A small air slide, built 3,000 times a year, needs its fixed housing: two 12 mm pistons run in it 20 mm apart, 9.5 mm below the mounting face, at up to 0.7 MPa (proof 1.05). Measured from the rear face, the station's M5 screws sit on the centre line at 15 and 55 mm, or M4 bolts pass through there from below, with 4 mm pins 20 mm to the port side; a 16 mm wide guide rail hangs 18.5 mm below the mounting face on M4 screws at 32 and 65 mm. Caps fill the bores up to 9.3 mm and rod covers from 52 mm on, both behind 13 mm circlips; M5 air fittings enter one side, two 4 mm round switches lie in the other, and a moving table passes below with 5.7 mm screw heads 14 mm off centre, 0.55 mm short of the rail's seat plane. The table's rims stop 0.5 mm short of that plane and step down 1.6 mm inside 21.5 mm off centre. Four M4 screws can hold the housing by its rear face instead, on the centre line and 20 mm to the port side, 5 and 14 mm below the mounting face; an optional stroke adjuster sits on the port side on two M4 screws at 63.5 mm, at the same two heights.

The long features all run along the bores, so I extrude the section in 6063-T6. The die gives the switch grooves, the base channels, the arches over the passing screw heads and the two ribs that locate the rail. Only the faces, holes and fits are then machined.

The bores lie either side of the screws. Their 8 mm wall leaves 1.5 mm beside an M5 thread, where proof pressure makes only 1.05 x 6 / 1.5 = 4.2 MPa. Counterbores in the rail seat take the heads of the M4 bolts.

Each port's 2.5 mm passage is drilled on through the first bore into the second, so nothing needs plugging. At 10 and 50 mm the passages open clear of the covers and for the most part ahead of the caps, and stay 1.25 mm clear of the mounting threads.

The bore mouths narrow from 13 to 12 mm in a 20° cone that leads the O-rings in. The bores are reamed, roller burnished and hard anodised, as the pistons run directly in them.

CAD program (FreeCAD, mm):

```python
"""Body: x from the centre line, with the port side at -x; y forward from the rear face; z up, with the mounting face at z = 32."""

import math

import FreeCAD as App
import Part
from FreeCAD import Vector

BORE, BORE_PITCH, BORE_Z = 12, 20, 22.5
BORE_X = (-BORE_PITCH / 2, BORE_PITCH / 2)
PITCH = {2.5: 0.45, 3: 0.5, 4: 0.7, 5: 0.8}
TAP_DRILL = {2.5: 2.05, 3: 2.5, 4: 3.3, 5: 4.2}
CLEAR = {2.5: 2.7, 3: 3.4, 4: 4.5}
MOUTH = {2.5: 2.8, 3: 3.4, 4: 4.5, 5: 5.6}
CHIP_ROOM = 2  # pitches of drilled hole under a blind thread
DRILL_POINT = 140
EDGE = 0.3  # lead-in chamfers
FACE_STOCK = 0.4  # milled off the extruded base
SEAL_ANGLE = 20  # of the bores' seal lead-ins
SEAL_SLOPE = math.tan(math.radians(SEAL_ANGLE))
BODY_L, BASE_Z, SEAT_Z = 70, 32, 13.5
PORT_SIDE, SWITCH_SIDE, BODY_R, BASE_R = -25, 21.8, 0.4, 1
CHANNEL_W, CHANNEL_FLOOR_W, CHANNEL_WALL, CHANNEL_R = 9.8, 8.4, 2.2, 0.6  # the floor follows the bore
SWITCH_D, SWITCH_X, SWITCH_PITCH, SWITCH_GAP = 4.2, 19.5, 6, 3.5  # grooves for 4 mm round cylinder switches
SEAT_W, RIB_X, RIB_Z = 16.1, 10.4, 12.1  # two ribs locate the rail
ARCH_FOOT, ARCH_CROWN, ARCH_END = (10.6, 14), (13.7, 15.3), 17.1  # arches over the table's screw heads
ARCH_RADII = (0.8, 2.2, 3.5)
SKIRT_X, SKIRT_Z = 20.8, 12.4  # skirts that dip into the table's steps
MOUTH_D, MOUTH_EDGE = 13, 0.2
CLIP_LAND, CLIP_GROOVE_D, CLIP_GROOVE_W, CLIP_T = 2.1, 13.6, 1.1, 1
MOUTH_PLAY = 0.2  # end play of what a circlip holds
SEAL_LEAD_L = (MOUTH_D - BORE) / 2 / SEAL_SLOPE  # one cone from mouth to bore, to ISO 3601-2
MOUNT_Y, MOUNT_M, MOUNT_MOUTH = (15, 55), 5, 6.2
MOUNT_THREAD = 10
BOLT_SEAT_D, BOLT_SEAT_DEPTH = 8, 4.5  # head room for M4 through bolts
DOWEL_D, DOWEL_SLOT, DOWEL_X = 4, 5, -20  # 4 H9 hole and slot for ISO 2338 pins
DOWEL_DEPTH = 4
RAIL_SCREW_Y, RAIL_SCREW_SEAT_D, RAIL_SCREW_SEAT_DEPTH = (32, 65), 8, 4.6
REAR_HOLE_X, REAR_HOLE_Z, REAR_M = (-20, 0), (18, 27), 4
REAR_THREAD = 6
PORT_Y, PORT_M, PORT_THREAD, PASSAGE_D = (10, 50), 5, 5, 2.5  # M5 x 0.8 ports: rear extends, front retracts
ADJUSTER_Y, ADJUSTER_W, ADJUSTER_DEPTH = 63.5, 10.5, 0.8  # seat of the optional stroke adjuster
ADJUSTER_M, ADJUSTER_THREAD = 4, 5
CAP_Y = CLIP_LAND + CLIP_T
CAP_FLANGE_D, CAP_FLANGE = 12.8, 1
REAR_MOUTH_DEPTH = CAP_Y + CAP_FLANGE + MOUTH_PLAY - (MOUTH_D - CAP_FLANGE_D) / 2 / SEAL_SLOPE
SUPPORT_L = 1.6
SUPPORT_Y = BODY_L - CLIP_LAND - CLIP_T - SUPPORT_L
FLANGE_D = 12.9
COVER_FLANGE = 1.5
FRONT_MOUTH_DEPTH = BODY_L - SUPPORT_Y + COVER_FLANGE + MOUTH_PLAY - (MOUTH_D - FLANGE_D) / 2 / SEAL_SLOPE
RAIL_SCREW = (4, 20)
UP = Vector(0, 0, 1)


def facing(room, origin, normal):
    """A room placed on a face, with z pointing out of the metal."""
    place = App.Placement(Vector(*origin), App.Rotation(UP, Vector(*normal)))
    return room.transformed(place.toMatrix())


def rounded_outline(corners):
    """A closed outline through corners (x, z) or (x, z, radius)."""
    points = [Vector(c[0], 0, c[1]) for c in corners]
    bends = []
    for i, corner in enumerate(corners):
        p = points[i]
        if len(corner) == 2:
            bends.append((p,))
            continue
        radius = corner[2]
        back = (points[i - 1] - p).normalize()
        ahead = (points[(i + 1) % len(points)] - p).normalize()
        half = back.getAngle(ahead) / 2
        reach = radius / math.tan(half)
        middle = p + (back + ahead).normalize() * (radius / math.sin(half) - radius)
        bends.append((p + back * reach, middle, p + ahead * reach))
    edges = []
    for previous, bend in zip(bends[-1:] + bends[:-1], bends):
        edges.append(Part.LineSegment(previous[-1], bend[0]).toShape())
        if len(bend) == 3:
            edges.append(Part.Arc(*bend).toShape())
    return Part.Face(Part.Wire(edges))


def turned(corners, angle=360):
    """A round piece from its outline (radius, z), revolved about Z."""
    return rounded_outline(corners).revolve(Vector(0, 0, 0), UP, angle)


def point_depth(d):
    return d / 2 / math.tan(math.radians(DRILL_POINT / 2))


def tapped_hole(m, thread, through=None, mouth=None):
    """The room of a countersunk thread below z = 0: blind with its drill point, or drilled through."""
    r, core, top = m / 2, TAP_DRILL[m] / 2, (mouth or MOUTH[m]) / 2
    drilled = through or thread + CHIP_ROOM * PITCH[m]
    tip = drilled if through else drilled + point_depth(2 * core)
    return turned([(0, 0), (top, 0), (r, r - top), (r, -thread), (core, -thread), (core, -drilled), (0, -tip)])


def dowel_seat(depth, length=DOWEL_D):
    """The room of a chamfered locating hole, or of a slot along y, below z = 0."""
    r, half = DOWEL_D / 2, (length - DOWEL_D) / 2
    side = [(r + EDGE, 0), (r, -EDGE), (r, -depth)]
    outline = [(0, 0), *side, (0, -depth)]
    if length <= DOWEL_D:
        return turned(outline)
    middle = rounded_outline([*side, *[(-x, z) for x, z in reversed(side)]])
    middle = middle.translated(Vector(0, -half, 0)).extrude(Vector(0, 2 * half, 0))
    end = turned(outline, 180).translated(Vector(0, half, 0))
    return middle.multiFuse([end, end.rotated(Vector(0, 0, 0), UP, 180)]).removeSplitter()


def bore_mouth(depth):
    """The room of a bore's mouth below z = 0: circlip groove and seal lead-in."""
    r, groove = MOUTH_D / 2, CLIP_GROOVE_D / 2
    return turned([
        (0, 0), (r + MOUTH_EDGE, 0), (r, -MOUTH_EDGE), (r, -CLIP_LAND), (groove, -CLIP_LAND),
        (groove, -CLIP_LAND - CLIP_GROOVE_W), (r, -CLIP_LAND - CLIP_GROOVE_W), (r, -depth),
        (BORE / 2, -depth - SEAL_LEAD_L), (0, -depth - SEAL_LEAD_L)])


def arc_prism(arc, corners):
    """A prism along the body, bounded by an arc and by lines from its end through corners (x, z) to its start."""
    points = [arc[2], *[Vector(x, 0, z) for x, z in corners], arc[0]]
    wire = Part.Wire([Part.Arc(*arc).toShape(), *Part.makePolygon(points).Edges])
    return Part.Face(wire).extrude(Vector(0, BODY_L, 0))


def round_lengthwise(shape, radius, chosen):
    """The shape with its lengthwise edges rounded where chosen(x, z) holds."""
    edges = [e for e in shape.Edges
             if abs(e.Length - BODY_L) < 0.01 and chosen(e.CenterOfMass.x, e.CenterOfMass.z)]
    return shape.makeFillet(radius, edges)


def extruded_body():
    """The body's extrusion, before its base is faced."""
    underside = [(SEAT_W / 2, SEAT_Z), (SEAT_W / 2, RIB_Z), (RIB_X, RIB_Z, BODY_R), (*ARCH_FOOT, ARCH_RADII[0]),
                 (*ARCH_CROWN, ARCH_RADII[1]), (ARCH_END, SKIRT_Z, ARCH_RADII[2]), (SKIRT_X, SKIRT_Z, BODY_R), (SKIRT_X, SEAT_Z, BODY_R)]
    floor_r, top = BORE / 2 + CHANNEL_WALL, BASE_Z + FACE_STOCK
    floor_z = BORE_Z + math.sqrt(floor_r ** 2 - (CHANNEL_FLOOR_W / 2) ** 2)
    bar = rounded_outline([
        *[(-x, *rest) for x, *rest in reversed(underside)], *underside,
        (SWITCH_SIDE, SEAT_Z, BODY_R), (SWITCH_SIDE, top, BASE_R), (PORT_SIDE, top, BASE_R), (PORT_SIDE, SEAT_Z, BODY_R)])
    bar = bar.extrude(Vector(0, BODY_L, 0))
    for x in BORE_X:  # channels in the base
        floor = (Vector(x - CHANNEL_FLOOR_W / 2, 0, floor_z), Vector(x, 0, BORE_Z + floor_r),
                 Vector(x + CHANNEL_FLOOR_W / 2, 0, floor_z))
        bar = bar.cut(arc_prism(floor, [(x + CHANNEL_W / 2, top), (x - CHANNEL_W / 2, top)]))
    bar = round_lengthwise(bar, CHANNEL_R, lambda x, z: abs(z - floor_z) < 0.01)
    bar = round_lengthwise(bar, BASE_R, lambda x, z: abs(z - top) < 0.01 and abs(x) < BORE_PITCH)
    r, gap = SWITCH_D / 2, SWITCH_GAP / 2
    neck_x = SWITCH_X + math.sqrt(r ** 2 - gap ** 2)
    for z in (BORE_Z - SWITCH_PITCH / 2, BORE_Z + SWITCH_PITCH / 2):  # switch grooves
        groove = (Vector(neck_x, 0, z + gap), Vector(SWITCH_X - r, 0, z), Vector(neck_x, 0, z - gap))
        bar = bar.cut(arc_prism(groove, [(SWITCH_X + SWITCH_D, z - gap), (SWITCH_X + SWITCH_D, z + gap)]))
    bar = round_lengthwise(bar, BODY_R, lambda x, z: abs(x - SWITCH_SIDE) < 0.01 and abs(z - BORE_Z) < SWITCH_PITCH)
    for x in BORE_X:
        bar = bar.cut(Part.makeCylinder(BORE / 2, BODY_L, Vector(x, 0, BORE_Z), Vector(0, 1, 0)))
    return bar


body = extruded_body()
body = body.cut(Part.makeBox(2 * BODY_L, 2 * BODY_L, BASE_Z, Vector(-BODY_L, -BODY_L / 2, BASE_Z)))  # the faced base

# Rear face: mouths for the head caps, and four mounting threads
for x in BORE_X:
    body = body.cut(facing(bore_mouth(REAR_MOUTH_DEPTH), (x, 0, BORE_Z), (0, -1, 0)))
for x in REAR_HOLE_X:
    for z in REAR_HOLE_Z:
        body = body.cut(facing(tapped_hole(REAR_M, REAR_THREAD), (x, 0, z), (0, -1, 0)))

# Front face: mouths for the rod covers
for x in BORE_X:
    body = body.cut(facing(bore_mouth(FRONT_MOUTH_DEPTH), (x, BODY_L, BORE_Z), (0, 1, 0)))

# Base: mounting threads, rail screw seats, locating slot and hole
for y in MOUNT_Y:
    thread = tapped_hole(MOUNT_M, MOUNT_THREAD, BASE_Z - SEAT_Z, MOUNT_MOUTH)
    body = body.cut(thread.translated(Vector(0, y, BASE_Z)))
for y in RAIL_SCREW_Y:
    seat_r = RAIL_SCREW_SEAT_D / 2
    body = body.cut(Part.makeCylinder(CLEAR[RAIL_SCREW[0]] / 2, BASE_Z, Vector(0, y, 0)))
    body = body.cut(Part.makeCylinder(seat_r, RAIL_SCREW_SEAT_DEPTH, Vector(0, y, BASE_Z - RAIL_SCREW_SEAT_DEPTH)))
    body = body.cut(Part.makeCone(seat_r, seat_r + EDGE, EDGE, Vector(0, y, BASE_Z - EDGE)))
for y, length in zip(MOUNT_Y, (DOWEL_SLOT, DOWEL_D)):
    body = body.cut(dowel_seat(DOWEL_DEPTH, length).translated(Vector(DOWEL_X, y, BASE_Z)))

# Rail seat: head room for through bolts
for y in MOUNT_Y:
    body = body.cut(Part.makeCylinder(BOLT_SEAT_D / 2, BOLT_SEAT_DEPTH, Vector(0, y, SEAT_Z)))

# Ports, each with a passage through the first bore into the second
for y in PORT_Y:
    body = body.cut(facing(tapped_hole(PORT_M, PORT_THREAD), (PORT_SIDE, y, BORE_Z), (-1, 0, 0)))
    body = body.cut(Part.makeCylinder(PASSAGE_D / 2, BORE_X[1] - PORT_SIDE, Vector(PORT_SIDE, y, BORE_Z), Vector(1, 0, 0)))

# Adjuster seat
body = body.cut(Part.makeBox(
    2 * ADJUSTER_DEPTH, ADJUSTER_W, BASE_Z,
    Vector(PORT_SIDE - ADJUSTER_DEPTH, ADJUSTER_Y - ADJUSTER_W / 2, BORE_Z - BASE_Z / 2)))
for z in REAR_HOLE_Z:
    body = body.cut(facing(tapped_hole(ADJUSTER_M, ADJUSTER_THREAD), (PORT_SIDE + ADJUSTER_DEPTH, ADJUSTER_Y, z), (-1, 0, 0)))

result = body
Part.show(result)
```
